The lower end of a long, hanging glass tube needs a guide in a laboratory tester. The tube is shaken near its top, and must be able to tilt and move slightly in the guide without touching anything hard.

- Tube: 7 mm diameter, upright. The guide stays on it when the tube is removed.
- Holder: a fixed plastic block, 12 mm high, with a 10 mm bore through it and a 7.5 mm wide gate from the bore to the front.
- The guide must not slip down through the block.
- Removal: the tube is raised by 15 mm, which must free the guide, and then leaves forward through the gate.
- A wall stands 11 mm behind the tube's axis.
- Side load: 15 N at most, to and fro at up to 43 Hz.
- Fuel vapour and gel dust, 5 to 35 °C.
- Two for each tester, at 200 testers a year.

Glass that shakes in a hard bore could chip, so a rubber sleeve all but fills the space between the 7 mm tube and the 10 mm bore. Silicone is soft enough for the tube to tilt in it. It is compression moulded in one piece.

The body is 9.7 mm in diameter and 10 mm long. With the 15 mm lift it comes 5 mm clear of the block, and the bare tube then passes the 7.5 mm gate. While the sleeve is seated, its 9.7 mm body cannot leave through that gate, so the column stays in place.

A rim of 14 mm diameter and 2 mm height rests on the block and keeps the sleeve from slipping through. At 7 mm radius it stays 4 mm clear of the wall.

The bore is 6.8 mm, so it grips the glass by 0.1 mm on each side. But the glass stretches the sleeve, and a 10 mm body would grow to about 10.15 mm. It would then grip the block's 10 mm bore too, and might stay there when the tube is raised. So the body is moulded at 9.7 mm: on the glass that becomes about 9.85 mm, which slips out of the block with the tube. A 0.6 mm chamfer at the lower end leads the sleeve into the block.

CAD program (build123d, mm):

```python
"""Guide sleeve. Centres the analyser and lets it shake"""

from build123d import *

ANALYSER_D = 7
GLASS_GRIP = 0.1  # silicone on glass, each side
GUIDE_BORE = 10
SLEEVE_PLAY = 0.3  # in the block's bore; the glass swells the body by about half of it
SLEEVE_L, SLEEVE_RIM_D, SLEEVE_RIM_H = 10, 14, 2


def at_z(z):
    """Sketch plane with coordinates x, y; it faces +z."""
    return Plane.XY.offset(z)


def circles(plane, centres, d):
    with BuildSketch(plane) as sketch:
        with Locations(*centres):
            Circle(d / 2)
    return sketch.sketch


CENTRE = [(0, 0)]
CUT = Mode.SUBTRACT

with BuildPart() as sleeve:
    extrude(circles(at_z(0), CENTRE, SLEEVE_RIM_D), SLEEVE_RIM_H)
    extrude(circles(at_z(0), CENTRE, GUIDE_BORE - SLEEVE_PLAY), -SLEEVE_L)
    fillet(sleeve.edges().sort_by(Axis.Z)[-1], 0.8)
    chamfer(sleeve.edges().sort_by(Axis.Z)[0], 0.6)
    extrude(circles(at_z(0), CENTRE, ANALYSER_D - 2 * GLASS_GRIP), SLEEVE_L, both=True, mode=CUT)

result = sleeve.part
```
